We need 240 hand levers a year to lock a drone's folding arms, used outdoors. Datum is the pivot, x outward, z up: a 4 mm pin in a fixed lug 10 mm wide, with a 0.5 mm wave washer each side. The lever carries a roller, 6 mm across and 11 mm long, on a 4 mm pin at x 18, z -6.5. The arm's 10 mm wide horn stops the shut lever with its top at z 8; at 60° open, the lug's back stops it with a flat 8 mm from the pivot. A safety catch 10 mm wide hangs on a 3 mm pin at x 76, z -5, and its top reaches z 2.5. Its 4 mm spring stands at x 84 and ends at z 5. Its finger pad, 22 mm wide, spans x 88 to 96 and rises 20°. Landing shocks put 1.6 kN between roller and pivot; the hand gives 30 N.

The 1.6 kN runs from the roller's pin to the pivot, so the head is a fork with both pins in the same two cheeks. It is 24 mm wide with an 11.2 mm slot: the 10 mm lug, two washers and 0.2 mm of play. Each cheek is 6.4 mm thick, and bearing is 1,600 / (2 × 6.4 × 4) = 31 MPa, easy for 7075.

The bridge over the slot has its underside at z 8. That one face meets the horn when shut and the lug's back at 60°, so no extra stops are needed.

Behind the head the handle narrows to 16 mm, which leaves the catch's pad 3 mm proud on each side for the fingers. The catch has its own 10.4 mm slot with a roof at z 2.5, and a 4.5 mm blind seat above for the spring. The tip is at x 104, just past the pad.

It is milled from square bar: both cheeks, then the slots from below, so the top stays closed.

CAD program (build123d, mm):

```python
"""Latch lever."""

from build123d import *

RUN = 0.03  # a reamed running hole is this much over size
CORNER_6 = 3.2
LEVER_PIN = 4
LEVER_NOSE, LEVER_HEAD, LEVER_TIP = -12, 26, 104
LEVER_TOP, LEVER_TIP_TOP, BRIDGE_Z = 14, 5, 8
HEAD_W, HANDLE_W, HEAD_SLOT, CATCH_SLOT, SHOULDER_X = 24, 16, 11.2, 10.4, 24
ROLLER_AT = (18, -6.5)
CATCH_AT = (76, -5)
CATCH_PIN = 3
CATCH_ROOF = 2.5
SPRING_X = 8
SPRING_FOOT = -1
SPRING_L = 11
SPRING_SEAT = 4.5
LOW = (Align.CENTER, Align.CENTER, Align.MIN)
PY = (0, 1, 0)
PZ = (0, 0, 1)


def at(point, way=PZ):
    """A place at point, with its z along way."""
    return Location(Plane(point, z_dir=way))


def outline(*corners):
    """A face through corners (x, y); (x, y, r) rounds that one."""
    with BuildSketch(mode=Mode.PRIVATE) as face:
        Polygon(*[c[:2] for c in corners], align=None)
        for c in corners:
            if len(c) > 2:
                fillet(face.vertices().sort_by_distance((c[0], c[1], 0))[0], c[2])
    return face.sketch


def block(x0, x1, y0, y1, z0, z1, mode=Mode.ADD):
    with Locations((x0, y0, z0)):
        Box(x1 - x0, y1 - y0, z1 - z0, align=Align.MIN, mode=mode)


def boss(d, point, way, length, mode=Mode.ADD):
    with Locations(at(point, way)):
        Cylinder(d / 2, length, align=LOW, mode=mode)


def drill(d, point, way, depth, tip=False):
    boss(d, point, way, depth, Mode.SUBTRACT)
    if tip:
        with Locations(at(Vector(point) + Vector(way) * depth, way)):
            Cone(d / 2, 0, 0.3 * d, align=LOW, mode=Mode.SUBTRACT)


cx, cz = CATCH_AT
side = outline((LEVER_NOSE, BRIDGE_Z), (-7, -7.5, 4), (LEVER_HEAD - 3.5, -11, 4), (LEVER_HEAD, BRIDGE_Z, CORNER_6), (LEVER_HEAD + 9, BRIDGE_Z), (cx - 18, CATCH_ROOF, CORNER_6),
               (cx - 8, CATCH_ROOF, CORNER_6), (cx - 5, cz - 5.5, 4.5), (cx + 5, cz - 5.5, 4.5), (cx + 8, CATCH_ROOF, CORNER_6), (LEVER_TIP - 8, CATCH_ROOF, CORNER_6),
               (LEVER_TIP - 3, -1), (LEVER_TIP, -1, 1), (LEVER_TIP, LEVER_TIP_TOP, 1), (LEVER_HEAD, LEVER_TOP), (LEVER_NOSE, LEVER_TOP, 4))
step = (HEAD_W - HANDLE_W) / 2
with BuildPart() as lever:
    extrude(Plane.XZ * side, HEAD_W / 2, both=True)
    with BuildSketch():
        add(outline((SHOULDER_X, HEAD_W / 2), (SHOULDER_X + step, HANDLE_W / 2), (LEVER_TIP, HANDLE_W / 2), (LEVER_TIP, HEAD_W / 2)))
        mirror(about=Plane.XZ)
    extrude(amount=LEVER_TOP, both=True, mode=Mode.SUBTRACT)
    block(LEVER_NOSE, LEVER_HEAD + 8, -HEAD_SLOT / 2, HEAD_SLOT / 2, -LEVER_TOP, BRIDGE_Z, Mode.SUBTRACT)
    block(cx - 14, cx + 14, -CATCH_SLOT / 2, CATCH_SLOT / 2, -LEVER_TOP, CATCH_ROOF, Mode.SUBTRACT)
    drill(SPRING_SEAT, (cx + SPRING_X, 0, cz + SPRING_FOOT), PZ, SPRING_L)
    for d, (x, z) in ((LEVER_PIN, (0, 0)), (LEVER_PIN, ROLLER_AT), (CATCH_PIN, CATCH_AT)):
        drill(d + RUN, (x, -HEAD_W / 2, z), PY, HEAD_W)

result = lever.part
```
